Part of a drone's landing gear: a bar from the left leg to the right one that also holds up the load. Positions count from its middle.

- The legs' axes cross its line at ±180.4 mm. A fitting on each leg takes the bar's end in an 18.1 mm bore that starts 16 mm from the leg's axis and is 22 mm deep.
- A 4 mm blind rivet holds each end, at ±151.4 mm, one from the front and one from the back.
- Two clamps of 18.1 mm bore at ±88 mm carry the load rails.
- The load is 300 N, 540 N in a hard climb. If the box hangs off-centre, one bar may take all of it, 270 N at each clamp.
- Crews bump the load box against it.
- Outdoors, 600 a year.

A straight bar with two rivet holes is best sawn from drawn tube. The fittings set the diameter at 18 mm and the length at 328.8 mm, so that both ends meet the bottoms of their bores.

Taken as simply supported at the legs, the bar carries 270 N x 92.4 mm = 25 N m between the clamps. With a 2.5 mm wall the section modulus is 417 mm³ and the stress 60 MPa, a quarter of the yield of 6061-T6. A thinner wall would carry the bending too; the extra metal is for knocks from the box and for the grip of clamps and rivets.

Each 4.1 mm hole goes through one wall only, on opposite sides at the two ends. They lie near the supports, where the moment is under a third of that at the clamps. The tube is anodised black.

The model, in OpenSCAD:

```openscad
// Cross brace, along x from its middle. z points to the back of the drone, not up.

$fn = 96;
eps = 0.01;

RIVET_HOLE = 4.1;
SKID_X = 213;
SKID_Z = 20;
LEAN = 8;
BRACE_D = 18;
BRACE_WALL = 2.5;
BRACE_Z = 252;
BRACE_GAP = 16;
TEE_RIVET = 29;
TEE_X = SKID_X - (BRACE_Z - SKID_Z) * tan(LEAN);  // up the right rear leg

CROSS_BRACE_HALF = round((TEE_X - BRACE_GAP) * 10) / 10;

module tube(d, bore, half) {
    rotate([90, 0, 90])
        linear_extrude(2 * half, center = true)
            difference() {
                circle(d = d);
                circle(d = bore);
            }
}

// One rivet hole near each end, through one wall only, on opposite sides.
module brace_holes(half) {
    depth = BRACE_WALL + 2;
    for (s = [1, -1])
        translate([s * (half + BRACE_GAP - TEE_RIVET), 0, -s * BRACE_D / 2])
            rotate([s > 0 ? 0 : 180, 0, 0])
                translate([0, 0, -eps])
                    cylinder(d = RIVET_HOLE, h = depth + eps);
}

difference() {
    tube(BRACE_D, BRACE_D - 2 * BRACE_WALL, CROSS_BRACE_HALF);
    brace_holes(CROSS_BRACE_HALF);
}
```
